An outdoor cabinet's door is lifted to shut it and must then hang on a single latch under the floor. The latch must also keep the door from swinging open, and take a padlock with a 7 mm shackle in front of it.

The datum is the latch's pivot, a 5 mm shoulder below the floor. The shoulder is 2.7 mm long and is shared with a wave washer. The door's front sheet, 1.5 mm thick, has its outer face 22 mm in front of the pivot. Seen from the front, a slot in it runs from 34 to 2 mm left of the pivot, with its upper edge 1.2 mm above the floor's underside. A quarter turn to the left must stow the latch clear of the door.

The door weighs 46 N. People will pull hard at it when it is locked. Expect rain and dirt; 6,000 a year.

One flat hook does the three jobs, so a compound die can blank it complete from 2 mm plate.

Its shank is 9 mm wide where it passes the door's slot, and the slot's upper edge rests on it. Beside the shank a 5 mm jaw takes the 1.5 mm door sheet, and the bill reaches 8 mm past the slot's end across the door's face. The door can then neither drop nor swing. The 8 mm eye lies in front of the face with at least 3.25 mm of metal round it. A shackle in it cannot follow the latch back through the slot.

A tail reaches 16 mm behind the pivot and bears against the floor. The pivot then only pulls, with 46 x 37 / 16 = 106 N. Bending is highest beside the pivot hole: 46 x 21 / (12.3 x 2² / 6) = 118 MPa. The steel is hardened to 38 HRC for the person who pulls at the locked door, and zinc plated against rust.

The part in FreeCAD (millimetres):

```python
"""Latch. Its shank carries the shut door, its bill hooks over the door's face, and its tail bears on the floor."""

import math
import FreeCAD as App
import Part
from FreeCAD import Vector

DOOR_Y = -121
LATCH_Y = -99
LATCH_REACH = 37
LATCH_EYE = 8
LATCH_BACK = -11.5
LATCH_THROAT = -2.5
LATCH_BILL = 6
LATCH_GAP = 5
LATCH_T = 2
LATCH_TAIL = 16
LATCH_SHOULDER = 5
RIVET_PLAY = 0.2


def outline(points):
    """A flat face through (x, y, corner radius)."""
    corners = [Vector(x, y, 0) for x, y, radius in points]
    arcs = []
    for i, corner in enumerate(corners):
        radius = points[i][2]
        back = (corners[i - 1] - corner).normalize()
        ahead = (corners[(i + 1) % len(corners)] - corner).normalize()
        inward = (back + ahead).normalize()
        half = back.getAngle(ahead) / 2
        run = radius / math.tan(half)
        arcs.append((corner + back * run, corner + inward * (radius / math.sin(half) - radius), corner + ahead * run))
    edges = []
    for arc, following in zip(arcs, arcs[1:] + arcs[:1]):
        edges.append(Part.Arc(*arc).toShape())
        edges.append(Part.makeLine(arc[2], following[0]))
    return Part.Face(Part.Wire(edges))


jaw = LATCH_Y - DOOR_Y + 0.5
shape = [(-LATCH_TAIL, LATCH_BACK, 6), (LATCH_REACH, LATCH_BACK, 7), (LATCH_REACH, LATCH_BILL, 7), (jaw, LATCH_BILL, 1.5), (jaw, LATCH_THROAT, 0.5),
         (jaw - LATCH_GAP, LATCH_THROAT, 2), (jaw - LATCH_GAP, LATCH_BILL, 3), (-LATCH_TAIL, LATCH_BILL, 6)]
latch = outline(shape).extrude(Vector(0, 0, LATCH_T))
latch = latch.cut(Part.makeCylinder((LATCH_SHOULDER + RIVET_PLAY) / 2, LATCH_T))
latch = latch.cut(Part.makeCylinder(LATCH_EYE / 2, LATCH_T, Vector((jaw + LATCH_REACH) / 2, LATCH_THROAT, 0)))

result = latch
Part.show(result)
```
